- Holds a painted 45 mm pipe, wall 0.5 mm, while a saw cuts it on a moving carriage. Between cuts the pipe runs through without touching.
- Datum: pipe axis, in the blade's plane. x across, y against the pipe's travel, z up.
- Table face at z -80, with 11 mm holes at x -40, y -60 and 45, for screws from below.
- A moving jaw closes from +x with 960 N. Its face is 2.5 mm from the axis when it meets the pipe, and it has 2 mm of stroke left to push the pipe over.
- Blade: 1.6 mm thick, 250 mm diameter; it comes down to z -29.
- From y 16 on, the saw's gear case comes down to z 39.
- After each cut, the new pipe end must find its way in again.
- 20 a year.

The wall is thin, so the pipe needs support close to the blade on both sides. One block, 166 mm long, holds it before and after a 4 mm slot, which gives the blade 1.2 mm each side. The slot goes down to z -32, 3 mm below the blade.

The half bore has a radius of 23 mm, so the running pipe clears it by 0.5 mm until the clamp pushes it over. The M10 screws have as much play in the table's 11 mm holes, so the block is set with 0.5 mm feelers between pipe and bore, at both ends, before they are tightened. As the bore is wider than the pipe, 960 N first bears on a narrow line, about 6 N per mm of length, so marks on the paint must be tested. The entry end opens by 3 mm, and a rounded flare after the slot leads each cut end in.

The block stops at z 36, under the gear case. It is C45, with sole and bore milled from one zero so that the bore's height is true. The narrow slot is cut with a slitting saw.

CAD program (CadQuery, mm):

```python
"""Fixed jaw."""

import cadquery as cq

PIPE_D = 45
PIPE_Z = 260
PIPE_R = PIPE_D / 2
TABLE_Z = 180
JAW_Y = (-94, 72)
JAW_TOP = 296
JAW_W = 69
JAW_SLOT, JAW_SLOT_Z = 4, 228
JAW_ROOM, SLOT_LEAD, SLOT_LEAD_R = 0.5, 1.5, 6  # the running pipe clears the fixed jaw until the clamp springs it over; a flare leads each cut end in
JAW_LEAD = 3
FIXED_JAW_SCREWS = [(-40, y) for y in (-60, 45)]
COARSE = {3: 0.5, 4: 0.7, 5: 0.8, 6: 1, 8: 1.25, 10: 1.5, 12: 1.75, 16: 2, 20: 2.5, 24: 3}


def block(x, y, z):
    return cq.Workplane("XY").box(x[1] - x[0], y[1] - y[0], z[1] - z[0], centered=False).translate((x[0], y[0], z[0]))


def core_size(d):
    return round(d - COARSE[d], 1)


def tap_blind(points, z, d, depth):
    """A blind thread; its core is drilled three pitches deeper."""
    start = cq.Workplane("XY", origin=(0, 0, z)).pushPoints(points)
    core = start.circle(core_size(d) / 2).extrude(depth + 3 * COARSE[d])
    thread = start.circle(d / 2).extrude(depth, combine=False)
    return core.union(thread)


def jaw_bore(room):
    r = PIPE_R + room
    bore = (
        cq.Workplane("XY")
        .polyline([(0, JAW_Y[0]), (r, JAW_Y[0]), (r, JAW_Y[1] - JAW_LEAD), (r + JAW_LEAD, JAW_Y[1]), (0, JAW_Y[1])])
        .close()
        .revolve(360, (0, 0, 0), (0, 1, 0))
    )
    flare = (
        cq.Workplane("XY")
        .moveTo(r + SLOT_LEAD - SLOT_LEAD_R, -JAW_SLOT / 2)
        .circle(SLOT_LEAD_R)
        .revolve(360, (0, 0, 0), (0, 1, 0))
    )
    slot = block(
        (-1.5 * JAW_W, 1.5 * JAW_W),
        (-JAW_SLOT / 2, JAW_SLOT / 2),
        (JAW_SLOT_Z - PIPE_Z, JAW_TOP - PIPE_Z),
    )
    return bore, flare, slot


jaw = block((-JAW_W - 3, -2.5), JAW_Y, (TABLE_Z - PIPE_Z, JAW_TOP - PIPE_Z))
for tool in jaw_bore(JAW_ROOM):
    jaw = jaw.cut(tool)
jaw = jaw.cut(tap_blind(FIXED_JAW_SCREWS, TABLE_Z - PIPE_Z, 10, 24))

result = jaw
```
